- Locks the fold of a drone's arm, by hand, in wet gloves.
- All positions are x from the joint face, outward.
- Fixed half: M52 x 3 male thread from x = -12 to 0.
- Moving half: 46 mm round body with a 2.5 mm wire ring half sunk in it, centred at x = 22. The sleeve pulls on this ring.
- Two M3 button heads stand 1.65 mm proud of that body at x = 69. The sleeve's outer end must pass over them on its way back.
- A lug at x = 77 ends the sleeve's way back. There it must leave the hinge free up to x = 17, and let the wire ring be fitted. It must also clear the fixed half's thread, which at 90 degrees of fold reaches x = 20.4, measured along the moving half.
- The hinge parts under the sleeve reach 48.2 mm diameter.
- Opening load: 23 N·m about a pin 14 mm below the axis, so up to 1.6 kN along the sleeve.
- Must not shake loose in flight, nor leave play.
- Yearly need: 1,200.

A union nut does both jobs: its thread locks, and its pull removes the play. It is turned from 6061-T6 tube, 60 mm outside and 56 mm long. Slid back against the lug it starts at x = 21, 4 mm clear of the hinge. With the arm folded it clears the fixed half's thread by only 0.6 mm, so the sleeve can't grow longer.

Four turns take the sleeve off the 12 mm thread; about three of them bear, since both mouths are chamfered. Behind it the bore is 48.8 mm to pass the hinge. A 45 degree cone then narrows it to 46.2 mm. The cone bears on the wire ring and draws the two halves together all round.

With the sleeve back, its mouth still overhangs the ring's groove, so the mouth is countersunk to 54 mm to let the wire in. At the other end the last 12 mm are bored to 50.5 mm, to pass the two button heads, which measure 49.3 mm across.

A groove in the lip holds a 46 x 2 mm O-ring. The room between groove and body is 1.75 mm, so the cord is squeezed 12% and brakes the sleeve against vibration. Sixteen milled flutes, 1.2 mm deep, give wet gloves a grip.

The part in OpenSCAD (millimetres):

```openscad
// Lock sleeve. z runs outward from its threaded mouth, which stands at x = -12 when the sleeve is shut.

$fn = 96;
eps = 0.01;

BODY_D = 46;
THREAD_D = 52;
THREAD_L = 12;
SNAP_X = 22;
SNAP_WIRE = 2.5;
SLEEVE_D = 60;
SLEEVE_L = 56;
SLEEVE_X = -THREAD_L;
SLEEVE_THREAD = 17;
SLEEVE_CORE = 48.8;
LIP_BORE = 46.2;
LIP_END = 44;
SKIRT_BORE = 50.5;
SLEEVE_MOUTH = 54;  // countersunk past the thread, so that the wire ring passes into its groove while the sleeve stands back against the lug
RING_Z = 39.7;
RING_ROOT = 49.5;
RING_GROOVE = 2.65;
FLUTES = 16;
FLUTE_D = 12;
FLUTE_DEEP = 1.2;
FLUTE_L = 48;

// Where the sleeve's 45 degree cone, which lies on the wire ring, has this diameter.
function cone_z(d) = SNAP_X - SLEEVE_X + SNAP_WIRE / sqrt(2) + (BODY_D - d) / 2;

module lock_sleeve() {
    out = SLEEVE_D / 2;
    mouth = SLEEVE_MOUTH / 2;
    thread = THREAD_D / 2;
    core = SLEEVE_CORE / 2;
    lip = LIP_BORE / 2;
    skirt = SKIRT_BORE / 2;
    near = RING_Z - RING_GROOVE / 2;
    far = RING_Z + RING_GROOVE / 2;

    difference() {
        rotate_extrude()
            polygon([
                [mouth, 0],
                [out - 1.5, 0],
                [out, 1.5],
                [out, SLEEVE_L - 4],
                [out - 2.5, SLEEVE_L],
                [skirt, SLEEVE_L],
                [skirt, LIP_END],
                [lip, LIP_END],
                [lip, far],
                [RING_ROOT / 2, far],
                [RING_ROOT / 2, near],
                [lip, near],
                [lip, cone_z(LIP_BORE)],
                [core, cone_z(SLEEVE_CORE)],
                [core, SLEEVE_THREAD],
                [thread, SLEEVE_THREAD],
                [thread, mouth - thread]
            ]);

        for (i = [0 : FLUTES - 1])
            rotate([0, 0, i * 360 / FLUTES])
                translate([out - FLUTE_DEEP + FLUTE_D / 2, 0, -eps])
                    cylinder(d = FLUTE_D, h = FLUTE_L + eps);
    }
}

lock_sleeve();
```
